- The ball end of a strut in a cryogenic positioning stage. Heights are from the ball's centre, toward the strut.
- Ball: Ø4 mm, held between bronze faces that touch it on circles 1.41 mm below and 1.18 mm above its centre. It turns dry.
- Strut: a titanium end face at 4.6 mm with an M2 thread 4.2 mm deep.
- A one-piece ring of Ø3.1 mm bore, which ends up on the ball's upper half, is slipped on from the strut end before the stud is screwed in.
- A fixed Ø4.8 mm throat surrounds the stud from 2.5 to 3.5 mm. The stud must swing 15° inside ring and throat.
- At the lower joints a Ø1 mm pin passes loosely through the ball's centre, square to the strut.
- Load: up to 13 N along the strut.
- 4 K to 300 K, 1e-9 mbar, non-magnetic, no grease.
- Quantity: 720 a year.

Everything behind the ball has to pass a Ø3.1 ring, and the neck then swings inside it. The shoulder is therefore Ø3, and the neck narrows to Ø2 beside the ball. A Ø3 neck would touch the ring's bore after about 2° of tilt. A 0.5 mm fillet joins neck and ball.

The stud is turned in one piece from titanium grade 5, which is non-magnetic and shrinks with the strut. The ball is polished and sputtered with molybdenum disulphide, because it runs without grease. The thread is sputtered too, as bare titanium would gall in the strut's titanium thread.

An M2 shank 3.5 mm long screws into the strut. A Ø1.5 relief behind the thread lets the shoulder seat fully. It is the thinnest section, and 13 N over 1.77 mm² is only 7 MPa.

A Ø1.05 cross hole takes the pin, and a tommy bar for tightening. It lies on the ball's equator, so even at 15° of swing it stays clear of both contact circles. The ball ends in a flat 1.8 mm below its centre. The flat's edge lies 25.8° from the axis and the lower contact circle 45°, which keeps the edge 4° clear at full swing. A flat at 1.7 mm would be too wide: its edge would lie at 31.8° and run onto that circle past 13.2° of swing, short of the 15° needed.

CAD program (FreeCAD, mm):

```python
"""Ball stud."""

import FreeCAD as App
import Part
from FreeCAD import Vector

BALL_D, BALL_FLAT, NECK_D, NECK_L, NECK_R, STUD_L = 4, 1.8, 2, 4.6, 0.5, 3.5  # small ball, for little friction torque
FLARE_Z, SHOULDER_D = 2.1, 3
PIN_D = 1
PIN_PLAY = 0.05
RELIEF_W = 1
EDGE = 0.2


def section(*points):
    """Half section of a round piece, from (diameter, z) points."""
    corners = [Vector(d / 2, 0, z) for d, z in points]
    return Part.Face(Part.makePolygon(corners + corners[:1]))


STUD_TOP = NECK_L + STUD_L
STUD_SHANK = [(1.5, STUD_TOP), (2, STUD_TOP - 0.25), (2, NECK_L + RELIEF_W), (1.5, NECK_L + RELIEF_W), (1.5, NECK_L), (SHOULDER_D, NECK_L)]
STUD_FLARE = [(SHOULDER_D, NECK_L - EDGE), (NECK_D, FLARE_Z)]

ball = Part.makeSphere(BALL_D / 2).rotated(Vector(0, 0, 0), Vector(0, 0, 1), 90)
shank = section((0, STUD_TOP), *STUD_SHANK, *STUD_FLARE, (NECK_D, 0), (0, 0)).revolve(Vector(0, 0, 0), Vector(0, 0, 1), 360)
stud = ball.fuse(shank)

# the round edge where the neck meets the ball
neck_edges = [e for e in stud.Edges if all(NECK_D / 2 < v.Z < BALL_D / 2 for v in e.Vertexes)]
stud = stud.makeFillet(NECK_R, neck_edges)

stud = stud.cut(Part.makeBox(BALL_D, BALL_D, BALL_D, Vector(-BALL_D / 2, -BALL_D / 2, -BALL_FLAT - BALL_D)))

# for the tommy bar, and at the foot for the torque pin
stud = stud.cut(Part.makeCylinder((PIN_D + PIN_PLAY) / 2, 2 * BALL_D, Vector(-BALL_D, 0, 0), Vector(1, 0, 0)))

result = stud
Part.show(result)
```
